Two M12 proximity switches mark the ends of travel of a carriage inside an actuator, and this part holds them; one per robot, 60 a year. Heights count from the underside of a fixed block. The block's rear face has two M5 threads, 22 mm apart and 12 mm up. A steel screw head on the carriage runs up and down the middle, its top 6 mm in front of that face. The switches must trip with the head's centre at 73 mm going down and at 148 mm going up, and each trips when the head comes within 6 mm of its axis. They need a few millimetres of adjustment. Another plate closes the space at 172 mm. A fitter may tug a switch cable with 20 N.

A flat bar on the block's rear face reaches both switches. It is laser cut from 6 mm aluminium and needs no bend.

A switch trips 6 mm before the head reaches its axis, so the axes lie beyond the trip points: the lower at 73 - 6 = 67 mm, the upper at 148 + 6 = 154 mm. Each switch sits in an upright slot 12.3 mm wide that lets it move 3 mm up or down. The tolerances of block, carriage and switch are then set out at assembly.

The upper slot ends at 163 mm. The bar runs on to 168 mm, 4 mm below the plate above. It is 36 mm wide, which leaves about 12 mm beside each slot for the switch's nut.

A 20 N tug at the upper switch bends the bar by about 0.4 mm, little beside the 2 mm at which the screw head passes.

The model, in CadQuery:

```python
"""Switch bar. Flat; y runs up from the underside of the bearing block."""

import cadquery as cq

CLEAR = {3: 3.4, 4: 4.5, 5: 5.5, 6: 6.6, 8: 9, 10: 11}  # ISO 273 medium
SWITCH_PLAY = 0.3
SENSOR_D = 12
BLOCK_Z, BLOCK = 648, (120, 72, 24)
CARRIAGE_Z = 695
SWITCH_BAR = (36, 168, 6)
SWITCH_BAR_SCREWS = 22
LIMIT_SET = 3
FLAG_RISE, FLAG_REACH = 28, 6  # a steel screw head on the carriage passes each switch at 2 mm, and trips it from so far off its axis
GRIP_RANGE = (-3, 74)
GRIP_TRIPS = (GRIP_RANGE[0] + 1, GRIP_RANGE[1] - 1)  # the limit switches trip beyond the working stroke, and before the stops
LIMIT_ZS = [CARRIAGE_Z + FLAG_RISE + trip + side * FLAG_REACH for trip, side in zip(GRIP_TRIPS, (-1, 1))]

bar = (
    cq.Workplane("XY")
    .box(*SWITCH_BAR, centered=(True, False, False))
    .edges("|Z")
    .fillet(4)
    .faces(">Z")
    .workplane(origin=(0, 0, 0))
    .pushPoints([(side * SWITCH_BAR_SCREWS / 2, BLOCK[2] / 2) for side in (1, -1)])
    .hole(CLEAR[5])
    .pushPoints([(0, z - BLOCK_Z) for z in LIMIT_ZS])
    .slot2D(2 * LIMIT_SET + SENSOR_D + SWITCH_PLAY, SENSOR_D + SWITCH_PLAY, angle=90)
    .cutThruAll()
)

result = bar
```
